A welded aluminium box, 888 × 284 mm outside with 5 mm walls of 5052, needs a rim round its top. The rim stiffens the open box and gives a removable lid something flat to seal on.

Take x from the middle of the box's length. The electrics below must lift straight out: they reach from x = -369 to 381 mm and 93 mm to either side of centre. The lid's outline is 850 × 258 mm, centred at x = -3. A foam ring lies under it, 22 mm wide, squeezed to 2 mm and pressing back with 2.3 kN in all. The lid is 3 mm thick and held by M4 × 12 screws. Two equipment rails run above the box's sides, their inner faces 280 mm apart, and the rim should stay between them.

It is outdoor equipment, often opened in the cold. We build ten a year.

The rim must be flat, hold threads and leave a large opening. One laser-cut plate of 6 mm 5052 does this without joints in the sealing face, and it welds to walls of the same alloy.

Outside it measures 883 × 279 mm. Each edge stops halfway across the wall below, which leaves a step for the weld and keeps the rim between the rails. The opening is 806 × 214 mm with 6 mm corners: the lid's outline less the 22 mm foam on every side. The electrics clear it by 14 mm at the sides.

Sixteen tapped M4 holes run along the middle of the foam, 138 mm apart on the long sides, with one more in the middle of each end. Each carries about 2,300 / 16 = 144 N. A 12 mm screw passes 5 mm of lid and foam, so its thread fills all 6 mm of the plate.

The part in CadQuery (millimetres):

```python
"""Top frame. Here x runs to the rear from a point 42 mm in front of the middle of the box's length."""

import cadquery as cq

PLATE = 5
HEAVY = 6
BOX_FRONT = -402
BOX_REAR = 486
BOX_HALF = 142
CORNER_LAP = PLATE / 2  # the rest of each corner takes the weld
LID_X = 39
LID_LENGTH = 850
LID_WIDTH = 258
LID_RIM = 22
LID_EDGE = 11
LID_SCREWS = [(LID_X + i * (LID_LENGTH - 2 * LID_EDGE) / 6, s * (LID_WIDTH / 2 - LID_EDGE)) for i in range(-3, 4) for s in (-1, 0, 1) if s or abs(i) == 3]

opening = (
    cq.Workplane("XY")
    .moveTo(LID_X, 0)
    .rect(LID_LENGTH - 2 * LID_RIM, LID_WIDTH - 2 * LID_RIM)
    .extrude(HEAVY)
    .edges("|Z")
    .fillet(6)
)

frame = (
    cq.Workplane("XY")
    .moveTo((BOX_FRONT + BOX_REAR) / 2, 0)
    .rect(BOX_REAR - BOX_FRONT - 2 * CORNER_LAP, 2 * (BOX_HALF - CORNER_LAP))
    .extrude(HEAVY)
    .cut(opening)
    .cut(cq.Workplane("XY").pushPoints(LID_SCREWS).circle(4 / 2).extrude(HEAVY))
)

result = frame
```
